Design the floor and backbone of a 5 N toy vehicle; 200,000 a year. Datum: x from the centre line, y backward, z from the ground, mm. Screws are 2.3 mm.
- Wheel gearbox: 64.8 × 20.8, centred at y 61, underside z 3.6, dropped in. Tyres Ø30 × 6 at x ±37.5, z 15.
- Lift gearbox: screws at x ±26, y 15 and 33, z 27.
- Three AA cells across, centred at y 24.6, z 11.2, with 0.5 mm contact plates at both ends. Door below, 57.4 × 45.8, hooked at x −31, screwed at x 35.
- Deck: rim z 45; screws from below at x ±35.5, into y 5.6, z 54 and y 40.2, z 63.
- Side pods: screws x ±36, y 14.6 and 31.5, z 10.
- Front cover: rim z 7; screws (±24, −27) and (0, −10, z 25.4). On either side of the castor its underside is at z 11.4, from 11.4 mm off the stem's axis outward.
- Shins in front, at y 0: screws x ±24, z 55.
- Castor: 2 mm stem at y −36.5, its head at z 19.2 to 20.2, bearing on the front cover; sweep radius 13, fork top z 8, roller top z 10.
- Slide switch 12.7 × 6.9 × 8 at y −18, lever down.

So many fixings at different heights, at this volume, call for one ABS moulding drawn straight up and down. The floor is 1.6 mm thick and 2 mm off the ground.

The deck posts are hollow from below. Their screws go up inside them and seat 2 mm under the top, so none shows on the deck. The front wall tapers from 2.4 mm at its foot to 1.2 mm at its top, and its shin slots open upward, which needs no slide.

The rear wall steps back 1.3 mm behind each tyre. Straight, it would clear the tyre by only 0.3 mm; stepped, it leaves 1.6 mm.

The castor stem turns in a 2.12 mm bore, 10.4 mm long, in the middle of a dome. The dome's room has a radius of 13.6 mm for the 13 mm sweep. Its roof lies 0.6 mm above the roller, so a hard push on the nose ends on the roof and not on the stem alone. The dome's sloping shoulder is only 1.1 mm thick, and so passes 0.3 mm below the front cover on either side. At 1.5 mm, like the roof, it would run 0.3 mm into the cover, just above z 11.4.

CAD program (CadQuery, mm):

```python
"""Chassis."""

import math
import cadquery as cq

WALL = 1.6
DRAFT = 0.6  # least draft, degrees
SHUT_OFF = 4  # lean of the windows, notches and steps at which a mould's halves shut on each other
CORNER, ROOT = WALL / 2, 0.5  # radii in the inside corners of walls, and at the roots of ribs and bosses
BOSS, PILOT, CLEAR = 4.6, 1.8, 2.5  # boss, pilot hole and clearance hole for a 2.3 mm thread-forming screw
WELL, WELL_BOSS = 5.2, 7.8  # counterbore for its head, and the boss round that


def along(start, distance, degrees):
    return start[0] + distance * math.cos(math.radians(degrees)), start[1] + distance * math.sin(math.radians(degrees))


def heading(a, b):
    return math.degrees(math.atan2(b[1] - a[1], b[0] - a[0]))


FLOOR = 2  # ground clearance
SEAM = 7  # between chassis and foot plate
BASE_X, BASE_BACK, TYRE_X, TYRE_ROOM = 40.7, 78.3, 33, 1.3  # the rear wall steps back behind each tyre
FOOT_FRONT = -40
NOSE = (0, -33)
NOSE_R = 22
PLATEAU, PLATEAU_SCREW, SOLE_SCREW = 29, (0, -10), (24, -27)
SHIN_X = 24
SHIN_SCREW = 55
POD_TAB = 10
POD_SCREWS = [(36, 14.6), (36, 31.5)]
DECK_SEAT = 45
DECK_LOW = 63
DECK_POSTS = [(35.5, 5.6, 54), (35.5, 40.2, 63)]  # x, y and the height of the chassis' post
SWITCH_AT = (0, -18)
SWITCH_SEAT = 5.4
CASTOR = (0, -36.5)
CASTOR_ROOM = 13.6
CASTOR_ROOF = 10.6
FORK_TOP = 8
SWIVEL_TOP = 19.2
SWIVEL_PLAY = 0.4
CELL_PITCH = 14.8
BAY_X = 28.2
BAY_ROOF = 16.7
BAY_EAR = 35
BAY_Y = 24.6
EAR_D = 8.2
EAR_H = 3.6
EAR_SEAT = 2.2
DOOR_SCREW_L = 12
DOOR_NECK_L = 7
HOOK_X = 31.4
HOOK_W = 10
HOOK_H = 3
DOOR_LAP, DOOR_PLAY = 0.5, 0.2  # the door laps over the bay's wall, in a recess
DOOR_GATE, DOOR_GATE_W, GATE_ROOM = (BAY_EAR + EAR_D / 2, 0), 2, 0.6  # the gate lies on the tip of the door's ear, and the recess is relieved for its vestige
CONTACT_T = 0.5
CONTACT_W = 10.8
CONTACT_X = 28
CONTACT_LIP = 1.3
WHEEL = (61, 15)
SHAFT_RUN = 2.12
WHEEL_CASE_X = 32.4
WHEEL_CASE_DEPTH = 10.4
CASE_OUT = 17.2
CASE_FEET = [(26, 15), (26, 33)]
CASE_FOOT_Z = 27
SWITCH_L = 12.7
SWITCH_W = 6.9


def inset(outline, gap):
    """The outline moved inward by gap."""
    ring = list(zip(outline[-1:] + outline[:-1], outline, outline[1:] + outline[:1]))
    turn = math.copysign(1, sum(b[0] * c[1] - c[0] * b[1] for _, b, c in ring))
    moved = []
    for a, b, c in ring:
        (p, q), (r, s) = along((0, 0), turn, heading(a, b) + 90), along((0, 0), turn, heading(b, c) + 90)
        mitre = gap / (1 + p * r + q * s)
        moved.append((b[0] + (p + r) * mitre, b[1] + (q + s) * mitre))
    return moved


def pad(outline, start, end, taper=DRAFT):
    """A block on an outline of corners (x, y), from height start to end; its sides lean in by taper degrees."""
    far = inset(outline, abs(end - start) * math.tan(math.radians(taper)))
    base = [cq.Vector(x, y, start) for x, y in outline]
    tip = [cq.Vector(x, y, end) for x, y in far]
    around = zip(base, base[1:] + base[:1], tip[1:] + tip[:1], tip)
    faces = [cq.Face.makeFromWires(cq.Wire.makePolygon(list(corners), close=True)) for corners in (base, tip, *around)]
    return cq.Solid.makeSolid(cq.Shell.makeShell(faces))


def bar(x0, x1, y0, y1, start, end, taper=DRAFT):
    return pad([(x0, y0), (x1, y0), (x1, y1), (x0, y1)], start, end, taper)


def post(at, diameter, start, end, taper=DRAFT):
    length = abs(end - start)
    tip = diameter / 2 - length * math.tan(math.radians(taper))
    return cq.Solid.makeCone(diameter / 2, tip, length, cq.Vector(*at, start), cq.Vector(0, 0, math.copysign(1, end - start)))


def hole(at, diameter, start, end):
    return cq.Solid.makeCylinder(diameter / 2, end - start, cq.Vector(*at, start), cq.Vector(0, 0, 1))


def pilot(at, mouth, floor):
    """The drafted hole for a thread-forming screw."""
    return post(at, PILOT + 0.06, mouth, floor)


def turned(outline):
    """Revolves corners (radius, height) or (radius, height, rounding) about the castor's axis."""
    section = cq.Sketch().face(cq.Wire.makePolygon([cq.Vector(corner[0], corner[1], 0) for corner in outline], close=True))
    for u, v, radius in [corner for corner in outline if len(corner) > 2]:
        section = section.reset().vertices(cq.selectors.NearestToPointSelector((u, v, 0))).fillet(radius)
    return cq.Workplane("XZ", origin=(*CASTOR, 0)).placeSketch(section.reset()).revolve(360, (0, 0, 0), (0, 1, 0)).val()


def round_corners(part, y, z):
    """Rounds the part's inside corners, where it bends by more than 30 degrees; spans of y and z choose them by their middles."""
    solid = part.solids().val()

    def inside_corner(edge):
        middle = edge.positionAt(0.5)
        if not (y[0] <= middle.y <= y[1] and z[0] <= middle.z <= z[1]):
            return False
        normals = [face.normalAt(middle) for face in edge.ancestors(solid, "Face").Faces()]
        bend = math.degrees(normals[0].getAngle(normals[-1]))
        return bend > 30 and solid.isInside(middle + (normals[0] - normals[-1]) * 0.02)

    return part.edges().filter(inside_corner).fillet(CORNER)


def rooted(rib, level, radius=ROOT):
    """A rib, wall or boss with a fillet round its root, where it rises from a floor at that level."""
    slab = cq.Workplane(origin=(0, 0, level - 25)).box(500, 500, 50)
    root = cq.selectors.BoxSelector((-100, -100, level - 0.1), (100, 100, level + 0.1))
    return slab.union(rib).edges(root).fillet(radius).cut(slab).val()


def group(*solids):
    return cq.Workplane().newObject(list(solids))


def pair(*solids):
    """Each solid with its mirror image across x = 0."""
    return [copy for solid in solids for copy in (solid, solid.mirror("YZ"))]


def sides(*points):
    return [(side * p[0], *p[1:]) for p in points for side in (1, -1)]


def whole(half):
    """The symmetric outline of which this is the +x half."""
    return [*half, *[(-x, y) for x, y in reversed(half)]]


def oblong(width, height, at=(0, 0)):
    return [(at[0] + u * width / 2, at[1] + v * height / 2) for u, v in ((-1, -1), (1, -1), (1, 1), (-1, 1))]


ROBOT_BAY = (0, BAY_Y, FLOOR)
BAY_WIDTH = 3 * CELL_PITCH / 2 + 0.2
# end of the bay, y and cells covered, for each plate; the first cell's plus points to +x
CONTACT_PLACES = [(-1, -CELL_PITCH, 1), (1, CELL_PITCH, 1), (1, -CELL_PITCH / 2, 2), (-1, CELL_PITCH / 2, 2)]


def add_bay(part):
    """Sinks the cell bay, with its door recess and contact slots, into its block on the part."""
    y, recess = BAY_WIDTH, DOOR_LAP + DOOR_PLAY
    ear, neck, tip = (BAY_EAR, 0), EAR_SEAT + DOOR_NECK_L, EAR_SEAT + DOOR_SCREW_L
    room = group(bar(-BAY_X, BAY_X, -y, y, 0, BAY_ROOF)).edges("|X and >Z").fillet(CORNER).val()
    part = part.union(group(
        post(ear, EAR_D + 3, 1, EAR_H + WALL),
        bar(BAY_X + 1, BAY_EAR, -5.4, 5.4, 1, EAR_H + WALL),
        post(ear, BOSS + 0.6, EAR_H, tip + 2),
    ).translate(ROBOT_BAY))
    part = part.cut(group(
        room,
        bar(-BAY_X - recess, BAY_X + recess, -y - recess, y + recess, 0, WALL, 0),
        pad(oblong(2 * (DOOR_PLAY + GATE_ROOM), 2 * DOOR_GATE_W, DOOR_GATE), 0, WALL, 0),
        bar(0, BAY_EAR, -3.2, 3.2, 0, WALL, 0),
        bar(-HOOK_X - 0.1, 1 - BAY_X, -HOOK_W / 2 - 0.5, HOOK_W / 2 + 0.5, 0, HOOK_H + 0.7, SHUT_OFF),
        post(ear, EAR_D + 0.4, 0, EAR_H),
        post(ear, CLEAR + 0.2, EAR_H, neck),
        pilot(ear, neck, tip + 0.8),
    ).translate(ROBOT_BAY))
    lips, slots = [], []
    for end, at, span in CONTACT_PLACES:
        edge = (CONTACT_W + (span - 1) * CELL_PITCH) / 2
        for s in (1, -1):
            lips.append(bar(end * (CONTACT_X - CONTACT_LIP), end * (BAY_X + 0.6), at + s * (edge - 1), at + s * (edge + 2.6), BAY_ROOF + 0.2, 7))
        slots.append(bar(end * (CONTACT_X - CONTACT_T - 0.1), end * (CONTACT_X + 0.02), at - edge - 0.1, at + edge + 0.1, BAY_ROOF, 6, -DRAFT))
        if span == 1:
            slots.append(bar(end * (CONTACT_X - 1.2), end * (CONTACT_X + 0.02), at - 1.9, at + 1.9, BAY_ROOF, BAY_ROOF + 2, 0))
    return part.union(group(*lips).translate(ROBOT_BAY)).cut(group(*slots).translate(ROBOT_BAY))


top = FLOOR + WALL
rear, arch = BASE_BACK - 2.1, BASE_BACK + TYRE_ROOM
rear_wall = whole([(TYRE_X - 1.5, rear), (TYRE_X, rear + TYRE_ROOM), (BASE_X, rear + TYRE_ROOM), (BASE_X, arch), (TYRE_X - 0.8, arch), (TYRE_X - 2.3, BASE_BACK)])
room, roof, bearing = CASTOR_ROOM, CASTOR_ROOF, (FORK_TOP + SWIVEL_PLAY, SWIVEL_TOP - SWIVEL_PLAY)

chassis = (
    cq.Workplane(origin=(0, (FOOT_FRONT + 2) / 2, FLOOR))
    .sketch().rect(2 * 37, -FOOT_FRONT).vertices("<Y").fillet(1).finalize()
    .extrude(SEAM - FLOOR, taper=DRAFT)
    .union(post(NOSE, 2 * NOSE_R - 0.4, FLOOR, SEAM))
    .cut(group(
        pad(inset(whole([(37, FOOT_FRONT + 1), (37, 5)]), WALL), top, SEAM, -DRAFT),
        post(NOSE, 2 * (NOSE_R - WALL) - 0.4, top, SEAM, -DRAFT),
    ))
)

# floor with its wheel notches, the front and rear walls, the cell bay, and ribs before and behind the wheel case
bay_block = bar(-BAY_X - WALL, BAY_X + WALL, -BAY_WIDTH - WALL, BAY_WIDTH + WALL, 1, BAY_ROOF + WALL)
chassis = chassis.union(group(
    pad(whole([(BASE_X, 0), (BASE_X, 49.5), (34.1, 49.5), (34.1, 72.5), (BASE_X, 72.5), (BASE_X, BASE_BACK)]), FLOOR, top),
    *pair(bar(CASE_OUT + 0.3, BASE_X, 0, 2.4, FLOOR, DECK_LOW - WALL - 0.1)),
    pad(rear_wall, FLOOR, DECK_SEAT),
    bay_block.translate(cq.Vector(*ROBOT_BAY)),
))
chassis = chassis.union(group(*pair(
    bar(19, 20.4, 48, WHEEL[0] - WHEEL_CASE_DEPTH - 0.05, top - 1, 19),
    bar(19, 20.6, WHEEL[0] + WHEEL_CASE_DEPTH + 0.05, BASE_BACK - 1, top - 1, 24),
)))
chassis = round_corners(chassis, y=(FOOT_FRONT, 1), z=(top - 0.01, SEAM - 1))
chassis = round_corners(chassis, y=(2, WHEEL[0] - WHEEL_CASE_DEPTH - 0.5), z=(top - 0.01, CASE_FOOT_Z))
chassis = round_corners(chassis, y=(WHEEL[0] + WHEEL_CASE_DEPTH + 0.5, BASE_BACK), z=(top - 0.01, 15))
chassis = add_bay(chassis)
chassis = chassis.cut(group(*pair(bar(SHIN_X - CLEAR / 2, SHIN_X + CLEAR / 2, -1, 4, SHIN_SCREW - 1.3, DECK_LOW, -DRAFT))))

# posts for the deck, the foot plate, the pods and the lift case
chassis = chassis.union(group(
    *[rooted(post((x, y), WELL_BOSS + 0.021 * (z - FLOOR), FLOOR, z), top) for x, y, z in sides(*DECK_POSTS)],
    rooted(post(PLATEAU_SCREW, 6.4, FLOOR, 18), top),
    *[rooted(post(at, WELL_BOSS, FLOOR, SEAM), top) for at in sides(SOLE_SCREW)],
    *[rooted(post(at, BOSS, FLOOR, POD_TAB), top) for at in sides(*POD_SCREWS)],
    post(PLATEAU_SCREW, BOSS, 17, PLATEAU - 3.6),
    *[rooted(post(at, BOSS, FLOOR + BAY_ROOF + 1, CASE_FOOT_Z), top + BAY_ROOF) for at in sides(*CASE_FEET)],
))
chassis = chassis.cut(group(
    *[post((x, y), WELL, z - 2, FLOOR, -DRAFT) for x, y, z in sides(*DECK_POSTS)],
    *[hole((x, y), CLEAR, z - 3, z) for x, y, z in sides(*DECK_POSTS)],
    post(PLATEAU_SCREW, 3.4, FLOOR, 16),
    pilot(PLATEAU_SCREW, PLATEAU - 3.6, 18),
    *[hole(at, d, FLOOR, z) for at in sides(SOLE_SCREW) for d, z in ((WELL, SEAM - 2), (CLEAR, SEAM))],
    *[pilot(at, POD_TAB, top - 0.2) for at in sides(*POD_SCREWS)],
    *[pilot(at, CASE_FOOT_Z, 20.2) for at in sides(*CASE_FEET)],
))

# cradle of the wheel case, switch pocket, and dome of the castor, whose roof takes the roller under overload and whose shoulder is thinned to clear the front cover
dome = turned([(0, top - 1), (room + WALL, top - 1), (room + 1.5, 7.4), (room - 3.2, roof + 1.5), (2.9, roof + 1.5, CORNER), (2.8, bearing[1]), (0, bearing[1])])
chassis = chassis.union(group(
    *pair(bar(WHEEL_CASE_X + 0.1, 34, 54, 68, top - 1, 9)),
    rooted(dome, top, CORNER),
    rooted(pad(oblong(SWITCH_L + 3, SWITCH_W + 4.6, SWITCH_AT), top - 1, 11), top),
))
chassis = chassis.cut(group(
    turned([(0, FLOOR), (room + 0.1, FLOOR), (room, 7.4, 2 * CORNER), (room - 3.2, roof, 2 * CORNER), (2.7, roof, ROOT), (2.6, bearing[0]), (0, bearing[0])]),
    hole(CASTOR, SHAFT_RUN, *bearing),
    pad(oblong(SWITCH_L + 0.1, SWITCH_W + 0.1, SWITCH_AT), SWITCH_SEAT, 12, -DRAFT),
    pad(oblong(9, 4, SWITCH_AT), SWITCH_SEAT, FLOOR, -20),
))

result = chassis
```
